- Holds two 1.52 mm aluminium sheets 29 mm apart, square and without play. Each robot uses four in its body and twelve in its legs: 80 a year.
- An M3 × 8 button-head screw comes through a 3.2 mm hole in each sheet. Both screws are taken out and refitted during repairs.
- In each leg, a servo's end lies 5.2 mm from one spacer's axis; around the other's screw hole the sheet is a bridge only 9 mm wide.
- In service a stalled leg puts up to 15 N along the spacer; the screws' clamping force is greater.
- Vibration from walking must not loosen the screws.

Length is the one dimension that matters, so the part is a cut of 6.35 mm 6061-T6 bar, faced to 29 mm and left at its stock diameter. That diameter clears the servo by 2 mm and sits within the 9 mm bridge. A plastic post would creep under the screws and let them loosen. Metal alone doesn't keep vibration from turning them, so both screws go in with medium threadlocker, fresh at each refit.

An M3 × 8 screw reaches 6.5 mm past the sheet. Each end is therefore tapped 8 mm deep in a hole drilled to 10 mm, so the screw can't bottom before it clamps. The two holes leave more than 7 mm of solid bar between them.

Both ends are alike, so it goes in either way round. A 0.3 mm chamfer takes off the burr and lets the end face sit flat on the sheet.

The model, in build123d:

```python
"""Plate spacer. Between the shin plates, and as a post between the body plates."""

from build123d import *

LUG_GAP = 29
LEAD_IN = 0.3
SPACER_D, SPACER_THREAD, SPACER_DRILL = 6.35, 8, 10
UP = (Align.CENTER, Align.CENTER, Align.MIN)


def half_section(*points):
    """The section of a round piece, from (radius, height) points."""
    with BuildSketch(Plane.XZ, mode=Mode.PRIVATE) as face:
        Polygon(*points, align=None)
    return face.sketch


def tapped_bore():
    """The section of a blind M3 hole."""
    return half_section((0, 0), (1.5, 0), (1.5, SPACER_THREAD), (1.25, SPACER_THREAD), (1.25, SPACER_DRILL), (0, SPACER_DRILL + 0.75))


length = LUG_GAP

bore = tapped_bore()
with BuildPart() as post:
    Cylinder(SPACER_D / 2, length, align=UP)
    chamfer(post.edges().filter_by(GeomType.CIRCLE), LEAD_IN)
    hole = revolve(bore, Axis.Z, mode=Mode.SUBTRACT)
    mirror(hole, Plane.XY.offset(length / 2), mode=Mode.SUBTRACT)

result = post.part
```
